The loose floor cushion of a see-through dog crate has a washable cover, and this piece is its upright side, between a top and a bottom panel. Walls and door fittings leave 579 x 445 mm for the finished cushion. The fibre insert measures about 559 x 381 mm and is taken out through a zipper that runs all round, low in the side. The zipper's tape is 32 mm wide and starts at the bottom seam, with its coil 13 to 19 mm above that seam. The coil should stay hidden, since the cushion is seen from every side. Dogs scratch and turn on it, so no raw edge may show. 300 covers are sewn yearly.

Scratching and washing call for a stout woven fabric, about 1 mm thick. The band is one strip, cut flat and sewn end to end, so there is a single upright seam, which goes to the far side.

Sewn up, it is 570 x 388 mm with 16 mm corners and 64 mm high, which drops between the walls and holds the insert. Its lower edge sits 10 mm above the bottom seam and hangs over the coil as a flap.



The upper and lower raw edges are turned inside all the way round, with an allowance of 10 mm above and 20 mm below. Clipping the allowance away at the rounded corners would save it from bunching, but about 25 mm of cloth would then end raw and in sight at each corner, above and below, 2 mm short of the finished edge, and the top panel would have nothing to be sewn to. So the allowance runs on round the corners. Pressed flat, it is only about 2 mm too long in each bend; the upper one gets three snips 7 mm deep at each corner, which stop 3 mm short of the seam, and the lower one needs none.

The strip's ends are sewn together over the full height, and their 10 mm allowances pressed open, before the upper and lower edges are turned. An end seam that kept clear of the turned edges would avoid a lump, but it would stay open for 11 mm at the top and 21 mm at the bottom, with raw ends, and the zipper would show through the lower slit. Trimmed to 5 mm in the parts that are turned in, the allowances make only a small lump: four layers of cloth, about 4 mm, where the turned edge beside it has two.

The lower allowance is the longer one because the stitches that hold the band to the tape must clear the slider and run about 25 mm above the bottom seam. At 10 mm it would end 20 mm up, just past the coil; the stitches would miss it, and its loose edge would fray into the zipper. At 20 mm it ends 30 mm up, 5 mm past the stitches and still on the tape.

The part in FreeCAD (millimetres):

```python
"""Cushion band; z = 0 is its lower edge, 10 mm above the cushion's bottom seam."""

import FreeCAD as App
import Part
from FreeCAD import Vector

CUSHION_L = 570
CUSHION_W = 388
CUSHION_R = 16
CLOTH, SEAM = 1, 10  # seam allowance
FLAP_SEAM = 20  # the lower edge's allowance, which reaches past the stitches to the zipper's tape
BAND_H, SEAM_LINE = 64, 0.5
HEM_R = 2 * CLOTH  # outside radius of a turned edge
END_TRIM = 5  # the end seam's allowance in the parts that are turned in
SNIP_H = 7  # in the upper allowance, at the corners; stops short of the seam

Z_AXIS = Vector(0, 0, 1)


def turned_section(at, way, allowance):
    """Section of a seam allowance, folded back inside the band from the point at on its outer face."""

    def point(inward, outward):
        return at + Vector(-inward, 0, way * outward)

    outside = Part.Arc(point(0, 0), point(HEM_R, HEM_R), point(2 * HEM_R, 0))
    flap = Part.makePolygon([
        point(2 * HEM_R, 0),
        point(2 * HEM_R, HEM_R - allowance),
        point(2 * HEM_R - CLOTH, HEM_R - allowance),
        point(2 * HEM_R - CLOTH, 0),
    ])
    inside = Part.Arc(point(2 * HEM_R - CLOTH, 0), point(HEM_R, HEM_R - CLOTH), point(CLOTH, 0))
    return [outside.toShape()] + flap.Edges + [inside.toShape()]


# one strip, sewn end to end on the far side; its upper and lower allowances are turned in all round
side, end = CUSHION_L - 2 * CUSHION_R, CUSHION_W - 2 * CUSHION_R
# each corner with its angle and the length of the straight that leads to it
corners = [
    (side / 2, end / 2, 0, end),
    (-side / 2, end / 2, 90, side),
    (-side / 2, -end / 2, 180, end),
    (side / 2, -end / 2, 270, side),
]

wall_h = BAND_H - 2 * HEM_R
lower = Vector(CUSHION_R, 0, HEM_R)
upper = Vector(CUSHION_R, 0, BAND_H - HEM_R)
thickness = Vector(-CLOTH, 0, 0)
edges = turned_section(upper, 1, SEAM)
edges.append(Part.LineSegment(upper + thickness, lower + thickness).toShape())
edges += reversed(turned_section(lower, -1, FLAP_SEAM))
edges.append(Part.LineSegment(lower, upper).toShape())
section = Part.Face(Part.Wire(edges))

bend = section.revolve(Vector(0, 0, 0), Z_AXIS, 90)
parts = []
for x, y, angle, length in corners:
    straight = section.extrude(Vector(0, -length, 0))
    for piece in (bend, straight):
        parts.append(piece.rotated(Vector(0, 0, 0), Z_AXIS, angle).translated(Vector(x, y, 0)))

# the end seam's allowances, pressed open against the wall
parts.append(Part.makeBox(2 * SEAM, CLOTH, wall_h, Vector(-SEAM, CUSHION_W / 2 - 2 * CLOTH, HEM_R)))

# the end seam's trimmed allowances, turned in with the edge
for z, allowance in ((BAND_H - SEAM, SEAM), (HEM_R, FLAP_SEAM)):
    turned_h = allowance - HEM_R
    parts.append(Part.makeBox(2 * END_TRIM, CLOTH, turned_h, Vector(-END_TRIM, CUSHION_W / 2 - 3 * CLOTH, z)))

band = parts[0].multiFuse(parts[1:]).removeSplitter()

# three snips at each corner, in the upper allowance only
snip_r = CUSHION_R - 2 * HEM_R + CLOTH / 2
snip = Part.makeBox(2 * CLOTH, SEAM_LINE, SNIP_H, Vector(snip_r - CLOTH, -SEAM_LINE / 2, BAND_H - SEAM))
cuts = []
for x, y, angle, length in corners:
    for turn in (22.5, 45, 67.5):
        cuts.append(snip.rotated(Vector(0, 0, 0), Z_AXIS, angle + turn).translated(Vector(x, y, 0)))

# the end seam shows as a line; it is closed over the full height
cuts.append(Part.makeBox(SEAM_LINE, CLOTH, BAND_H, Vector(-SEAM_LINE / 2, CUSHION_W / 2 - CLOTH / 2, 0)))

result = band.cut(cuts).removeSplitter()
Part.show(result)
```
